A wheel for the third step of a servo's gear train. It takes about 1.1 N m at stall and hands it to the pinion it sits on.

- Driven by nine teeth, module 0.3, 20 degrees, shift +0.5, at 8.7 centre distance; 150 N, backlash 0.03.
- Sits on a pinion of ten teeth, module 0.5, shift +0.5, turned down to 5.7 across over 2.9 mm. The pinion's end must stand 0.1 out of the wheel.
- On the side facing the pinion's full teeth, the output gear's top face lies 0.3 away and can come 0.2 nearer. Its neck, 6.6 across on an axis 11.0 away, has a 0.5 root radius.
- Fitted by bench press; greased; 20,000 a year.

The centre distance gives 49 teeth, 15.0 across the tips. The thickness follows from the spigot: 2.9 less 0.1, so 2.8, all of it used as tooth face. With 150 N on such small teeth the flanks must be hard, hence 16MnCr5 with case-hardened teeth. The hole takes no case and stays tough for the press.

The hole is broached to the pinion's own outline, 5.69 across, so teeth and not friction carry 1.1 N m. The press is 0.01, on the tips only. One end of the hole is chamfered where the pinion's full teeth begin.

The wheel passes the output's neck with 11.0 - 7.5 - 3.3 = 0.2 to spare. When the output floats up, the neck's root radius uses up that gap at the wheel's lower edge. A 0.2 chamfer under the tips restores it.

The part in CadQuery (millimetres):

```python
"""Wheel 3, drawn upside down: z = 0 is its upper face in the servo, and the pinion's full teeth begin at the other, z = 2.8."""

import math
import cadquery as cq

# module, teeth, shift, addendum
WHEEL_3 = (0.3, 49, -0.5, 1)
PINION_3 = (0.5, 10, 0.5, 0.9)
PRESSURE_ANGLE = 20
BACKLASH = 0.05  # modules off each tooth
ROOT_ROUND = 0.45  # modules of each gap's depth that are rounded
LIGHT_PRESS = 0.01  # on the tips of each pinion's spigot
BREAK = 0.1  # the cone that chamfers the hole starts this far inside the tips of the hole's teeth


def tip_d(gear):
    module, teeth, shift, addendum = gear
    return module * (teeth + 2 * addendum + 2 * shift)


def root_d(gear):
    module, teeth, shift, _ = gear
    return module * (teeth - 2.5 + 2 * shift)


SPIGOT_D, SPIGOT_L, PILOT_D = 5.7, 2.9, 4.8
PROUD, SPIGOT_LEAD = 0.1, 0.2  # the spigot stands out of the wheel as its thrust face; chamfer on the hole's teeth, where the spigot enters
WHEEL_3_EDGE = 0.2  # chamfer under its tips, which pass the root of the output's neck


def polar(radius, degrees):
    return radius * math.cos(math.radians(degrees)), radius * math.sin(math.radians(degrees))


def tooth_gaps(gear, length, outside=None, inside=None):
    """The gaps between involute teeth, from diameter inside to just past diameter outside. The first tooth lies on +x."""
    module, teeth, shift, _ = gear
    alpha, half_pitch = math.radians(PRESSURE_ANGLE), 180 / teeth
    pitch_r = module * teeth / 2
    base_r = pitch_r * math.cos(alpha)
    tip_r, root_r = (outside or tip_d(gear)) / 2 + 0.05 * module, (inside or root_d(gear)) / 2
    thickness = module * (math.pi / 2 + 2 * shift * math.tan(alpha) - BACKLASH)
    flank_r = root_r if inside else root_r + ROOT_ROUND * module
    foot, top = (math.sqrt(max((r / base_r) ** 2 - 1, 0)) for r in (flank_r, tip_r))
    flank = [  # radius, and angle from the gap's middle
        (base_r * math.hypot(1, roll), half_pitch - math.degrees(thickness / (2 * pitch_r) + math.tan(alpha) - alpha - roll + math.atan(roll)))
        for roll in (foot + (top - foot) * math.sqrt(k / 4) for k in range(5))
    ]
    right = [polar(r, -angle) for r, angle in flank]
    left = [polar(r, angle) for r, angle in reversed(flank)]

    gap = cq.Workplane("XY").moveTo(*right[0])
    if teeth < 20:
        gap = gap.threePointArc(right[1], right[2]).threePointArc(right[3], right[4])
    else:
        gap = gap.threePointArc(right[2], right[4])
    gap = gap.threePointArc((tip_r, 0), left[0])
    if teeth < 20:
        gap = gap.threePointArc(left[1], left[2]).threePointArc(left[3], left[4])
    else:
        gap = gap.threePointArc(left[2], left[4])
    gap = gap.threePointArc((root_r, 0), right[0]).close().extrude(length).val()

    return cq.Workplane("XY").newObject(
        [gap.rotate((0, 0, 0), (0, 0, 1), (2 * k + 1) * half_pitch) for k in range(teeth)]
    )


def spigot_hole(pinion, length):
    """The broached hole in a wheel: its pinion's turned-down teeth, tight on their tips and size on size on their flanks."""
    return (
        cq.Workplane("XY")
        .circle((SPIGOT_D - LIGHT_PRESS) / 2)
        .extrude(length)
        .cut(tooth_gaps(pinion, length, SPIGOT_D, PILOT_D))
    )


height = SPIGOT_L - PROUD
lead = cq.Solid.makeCone(
    PILOT_D / 2 - BREAK,
    PILOT_D / 2 + SPIGOT_LEAD,
    SPIGOT_LEAD + BREAK,
    pnt=cq.Vector(0, 0, height - SPIGOT_LEAD - BREAK),
)

result = (
    cq.Workplane("XY")
    .circle(tip_d(WHEEL_3) / 2)
    .extrude(height)
    .faces(">Z")
    .edges()
    .chamfer(WHEEL_3_EDGE)
    .cut(tooth_gaps(WHEEL_3, SPIGOT_L))
    .cut(spigot_hole(PINION_3, SPIGOT_L))
    .cut(cq.Workplane(obj=lead))
)
```
